- The part sits under the flame of a camping stove. It turns the flame upward, shields it from wind, and holds three swinging legs at 120°.
- Datum: burner axis, underside at z = 0, first leg at 0°.
- Mixer tube: 16 mm shoulder below, 13 mm spigot through the centre, with a flat 5.5 mm from the axis facing 15°.
- Flame rings: 44 mm outside, 36 mm inside, resting at z = 2.8 under a 250 N clamp.
- Legs: upright 3.2 mm wires, centres 40 mm from the axis. They must click in and out by hand; their play at the rim is up to 0.5 mm.
- Fuel tube: 3.2 mm, passing up and down through the floor at two points, 27.5 mm from the axis towards 55° and 16 mm to either side of that line.
- Pots come down to z = 26.
- Rain and spilt fuel must not fill it.
- 50,000 a year.

Flame, rain and a springy catch call for stainless 304. A 0.6 mm blank is drawn, restruck for the ribs, pierced and trimmed.

The wall is 76.5 mm across, 0.15 mm inside the leg wires. At each leg a pair of ribs, 10° apart, stands 1.2 mm proud. The wire has to spring out 1.05 mm to pass one, and at least 0.5 mm of catch is left after its play. The centre hole has a flat 5.55 mm from the axis, so a push on a leg cannot turn the bowl.

The floor steps up 2.2 mm to a flat seat for the flame rings, then slopes up to the wall. One slot, 36.4 x 4.4 mm, passes both runs of the fuel tube, so the bowl can be lowered over the finished loop. Three 3 mm holes in the slope let liquid out before the bowl fills. The rim is 15.5 mm high, well below the pot, and the large corner radius suits drawing.

The model, in FreeCAD:

```python
"""Bowl."""

from math import cos, radians, sin, sqrt, tan
import FreeCAD as App
import Part
from FreeCAD import Vector

INLET_ANGLE = 15
SHEET = 0.6
BOWL_D, BOWL_H, BOWL_CORNER, BOWL_CORNER_Z = 76.5, 15.5, 9, 6.5
BOWL_FLAT_D, SEAT_ID, SEAT_OD, SEAT_Z, SEAT_BLEND = 19, 33, 46, 2.2, 4  # seat of the flame rings
LEGS, RIB_ANGLE, RIB_R, RIB_H, RIB_FOOT = 3, 5, 4, 1.2, 6.5
DRAIN_D, DRAIN_CIRCLE = 3, 55
BOWL_HOLE, BOWL_KEY, LOOP_SLOT_W = 13.2, 5.55, 4.4
LOOP_ANGLE = 55
LOOP_OFFSET = 27.5
LOOP_R = 16

ORIGIN, Z_AXIS = Vector(0, 0, 0), Vector(0, 0, 1)


def bent(start, corners, end):
    """A line from start to end, bent at each (point, radius)."""
    points = [Vector(x, 0, z) for x, z in (start, *(point for point, _ in corners), end)]
    edges = []
    line_start = points[0]
    for i, (_, radius) in enumerate(corners, 1):
        before = (points[i] - points[i - 1]).normalize()
        after = (points[i + 1] - points[i]).normalize()
        half_turn = before.getAngle(after) / 2
        reach = radius * tan(half_turn)
        arc_start = points[i] - before * reach
        arc_middle = points[i] + (after - before).normalize() * (radius / cos(half_turn) - radius)
        arc_end = points[i] + after * reach
        edges.append(Part.LineSegment(line_start, arc_start).toShape())
        edges.append(Part.Arc(arc_start, arc_middle, arc_end).toShape())
        line_start = arc_end
    edges.append(Part.LineSegment(line_start, points[-1]).toShape())
    return edges


def bowl_form(inset, rim=BOWL_H):
    """The bowl filled solid to its outside (inset 0) or to its inside (inset SHEET)."""
    wall, rib_r = BOWL_D / 2 - inset, RIB_R - inset
    rib_bottom = Vector(0, 0, RIB_FOOT + inset)
    rib_top = Vector(0, 0, rim)
    rib_edge = Vector(rib_r, 0, rim)
    rib_side = Vector(rib_r, 0, RIB_FOOT + RIB_R)
    rib_middle = Vector(rib_r * cos(radians(45)), 0, RIB_FOOT + RIB_R - rib_r * sin(radians(45)))
    rib_profile = Part.Wire([
        Part.LineSegment(rib_bottom, rib_top).toShape(),
        Part.LineSegment(rib_top, rib_edge).toShape(),
        Part.LineSegment(rib_edge, rib_side).toShape(),
        Part.Arc(rib_side, rib_middle, rib_bottom).toShape(),
    ])
    rib = (
        Part.Face(rib_profile)
        .revolve(ORIGIN, Z_AXIS, 360)
        .rotated(ORIGIN, Z_AXIS, 180)
        .translated(Vector(BOWL_D / 2 + RIB_H - RIB_R, 0, 0))
    )
    edges = bent((0, inset), [((BOWL_FLAT_D / 2, inset), SEAT_BLEND - inset),
                              ((SEAT_ID / 2, SEAT_Z + inset), SEAT_BLEND + inset),
                              ((SEAT_OD / 2, SEAT_Z + inset), SEAT_BLEND - inset),
                              ((wall, BOWL_CORNER_Z + inset * 0.75), BOWL_CORNER - inset)], (wall, rim))
    edges.append(Part.LineSegment(Vector(wall, 0, rim), Vector(0, 0, rim)).toShape())
    edges.append(Part.LineSegment(Vector(0, 0, rim), Vector(0, 0, inset)).toShape())
    form = Part.Face(Part.Wire(edges)).revolve(ORIGIN, Z_AXIS, 360)
    for side in (-1, 1):
        ribs = [rib.rotated(ORIGIN, Z_AXIS, side * RIB_ANGLE + i * 360 / LEGS) for i in range(LEGS)]
        form = form.fuse(ribs).removeSplitter()
    return form


key_half = sqrt((BOWL_HOLE / 2) ** 2 - BOWL_KEY**2)
key_start, key_end = Vector(BOWL_KEY, -key_half, 0), Vector(BOWL_KEY, key_half, 0)
keyed_hole = (
    Part.Face(Part.Wire([
        Part.Arc(key_start, Vector(-BOWL_HOLE / 2, 0, 0), key_end).toShape(),
        Part.LineSegment(key_end, key_start).toShape(),
    ]))
    .extrude(Vector(0, 0, BOWL_H))
    .rotated(ORIGIN, Z_AXIS, INLET_ANGLE)
)
drain = Part.makeCylinder(DRAIN_D / 2, BOWL_H, Vector(DRAIN_CIRCLE / 2, 0, 0))
drains = [drain.rotated(ORIGIN, Z_AXIS, i * 360 / LEGS) for i in range(LEGS)]

slot_in, slot_out = LOOP_OFFSET - LOOP_SLOT_W / 2, LOOP_OFFSET + LOOP_SLOT_W / 2
slot_end = LOOP_R + LOOP_SLOT_W / 2
loop_slot = (
    Part.Face(Part.Wire([
        Part.LineSegment(Vector(slot_out, -LOOP_R, 0), Vector(slot_out, LOOP_R, 0)).toShape(),
        Part.Arc(Vector(slot_out, LOOP_R, 0), Vector(LOOP_OFFSET, slot_end, 0), Vector(slot_in, LOOP_R, 0)).toShape(),
        Part.LineSegment(Vector(slot_in, LOOP_R, 0), Vector(slot_in, -LOOP_R, 0)).toShape(),
        Part.Arc(Vector(slot_in, -LOOP_R, 0), Vector(LOOP_OFFSET, -slot_end, 0), Vector(slot_out, -LOOP_R, 0)).toShape(),
    ]))
    .extrude(Vector(0, 0, BOWL_H))
    .rotated(ORIGIN, Z_AXIS, LOOP_ANGLE)
)

bowl = bowl_form(0).cut(bowl_form(SHEET)).cut([keyed_hole, *drains, loop_slot]).removeSplitter()

result = bowl
Part.show(result)
```
